- Shroud round a stern propeller of an underwater vehicle. It guards the blades and should recover thrust lost in swirl and behind the hub. Two per vehicle, 40 a year.
- Datum: shaft axis; z aft from the aft face of the motor's flange.
- Four arms end at 58 mm radius, z = -11.5 to -0.5: outboard, inboard, above and below. All but the inboard one have holes for 3.5 mm tapping screws at z = -6.
- Ahead, the wing ends at z = -12.3. Inboard, its pylon stands 65.5 mm from the axis.
- Propeller: 107 mm across, hub 52 mm from z = 8 to 33, screw heads to z = 34.7. 1,800 rpm, both ways.
- The motor's 5 mm lead runs inboard at z = 3 and stays in place when the shroud comes off aft.
- It is the vehicle's widest point and takes the knocks. Sea water.

The shroud slides on from aft over propeller and arms. Its front bore of 116.6 mm fits the arms' tips, and a step at z = -0.5 stops against them. Three screws go in from outside, with their heads sunk below the surface so that nothing catches.

Round the propeller the bore is 110 mm, 1.5 mm clear of the tips. It opens to 116 mm at the exit. The outside is 130 mm in front, 0.5 mm clear of the pylon, and tapers to 120 mm. The wall is thickest, about 9.5 mm, just ahead of the blades.

Behind the blades, four vanes of 2.5 mm straighten the swirl. They start at z = 36, 1.3 mm past the screw heads, and carry a cone that continues the hub to a point at z = 72. A slot 6.4 mm wide from the front edge lets the shroud pass the lead.

Ring, vanes and cone print as one piece in PA12 powder, left unpainted.

The model, in build123d:

```python
"""Duct."""

from collections import namedtuple
from math import cos, radians, sin
from build123d import *

PLAY = 0.3  # between printed pieces
FLOOR = 3  # under a screw's head
LEAD_Z = 3
WET_CABLE = 5
HUB_FROM = 8
Prop = namedtuple("Prop", "hub_r tip_r pitch chords")
STERN_PROP = Prop(26, 53.5, 78, (26, 38, 28))
DUCT_FROM = -12
DUCT_TO = 46
DUCT_R = 65
DUCT_END_R = 60
DUCT_BORE_R = 55
ARM_R = 58
DUCT_SCREWS, DUCT_SCREW_Z = (0, 90, 270), -6
VANE_FROM = 36
VANE_T = 2.5
TAIL_CONE_TO = 72
CLEAR = {3: 3.4, 3.5: 4, 4: 4.5, 4.2: 4.7, 5: 5.5, 6: 6.6}


def rim(angle, z, r):
    """A plane on a piece turned about z, at that angle, height and radius, with its own z pointing outward."""
    out = Vector(cos(radians(angle)), sin(radians(angle)), 0)
    return Plane(out * r + Vector(0, 0, z), (0, 0, 1), out)


def outboard(x, y=0, z=0):
    return Plane((x, y, z), (0, 1, 0), (1, 0, 0))


def turned(profile):
    """A solid about z from (radius, z) corners."""
    with BuildPart() as part:
        with BuildSketch(Plane.XZ):
            with BuildLine():
                Polyline(profile, close=True)
            make_face()
        revolve(axis=Axis.Z)
    return part.part


def screw_hole(d, depth, head_d, reach=30):
    """Clearance hole under a head that seats at z = 0, and the room over it."""
    return turned([(0, reach), (head_d / 2, reach), (head_d / 2, 0), (CLEAR[d] / 2, 0), (CLEAR[d] / 2, -depth), (0, -depth)])


def cone(r, tip, shoulder, end):
    """A streamlined cone from its tip to full radius at the shoulder, and on straight to its end."""
    with BuildPart() as part:
        with BuildSketch(Plane.XZ):
            with BuildLine():
                Spline((0, tip), (r, shoulder), tangents=((1, 0), (0, 1 if shoulder > tip else -1)), tangent_scalars=(0.7, 1.3))
                Polyline((r, shoulder), (r, end), (0, end), (0, tip))
            make_face()
        revolve(axis=Axis.Z)
    return part.part


def duct_seats():
    return [rim(a, DUCT_SCREW_Z, ARM_R + PLAY + FLOOR) for a in DUCT_SCREWS]


seat = ARM_R + PLAY
with BuildPart() as duct:
    with BuildSketch(Plane.XZ):
        with BuildLine():
            Polyline((DUCT_END_R, DUCT_TO), (DUCT_END_R - 2, DUCT_TO), (DUCT_BORE_R, VANE_FROM - 4), (DUCT_BORE_R, HUB_FROM),
                     (DUCT_BORE_R + 1.5, -0.5), (seat, -0.5), (seat, DUCT_FROM + 3))
            RadiusArc((seat, DUCT_FROM + 3), (seat + 3, DUCT_FROM), -3)
            Line((seat + 3, DUCT_FROM), (DUCT_R - 3, DUCT_FROM))
            RadiusArc((DUCT_R - 3, DUCT_FROM), (DUCT_R, DUCT_FROM + 3), -3)
            TangentArc((DUCT_R, DUCT_FROM + 3), (DUCT_END_R, DUCT_TO), tangent=(0, 1))
        make_face()
    revolve(axis=Axis.Z)
    with BuildSketch(Plane.XY.offset(VANE_FROM)):
        with PolarLocations(0, 2, 45, 180):
            Rectangle(2 * DUCT_END_R - 3, VANE_T)
    extrude(amount=DUCT_TO - VANE_FROM - 1)
    add(cone(STERN_PROP.hub_r, TAIL_CONE_TO, VANE_FROM + 4, VANE_FROM))
    add([at * screw_hole(3.5, 4, 7.2) for at in duct_seats()], mode=Mode.SUBTRACT)
    with BuildSketch(outboard(-DUCT_BORE_R + 2, 0, DUCT_FROM)):  # it draws off past the motor's lead
        SlotCenterToCenter(2 * (LEAD_Z - DUCT_FROM), WET_CABLE + 1.4, rotation=90)
    extrude(amount=-20, mode=Mode.SUBTRACT)

result = duct.part
```
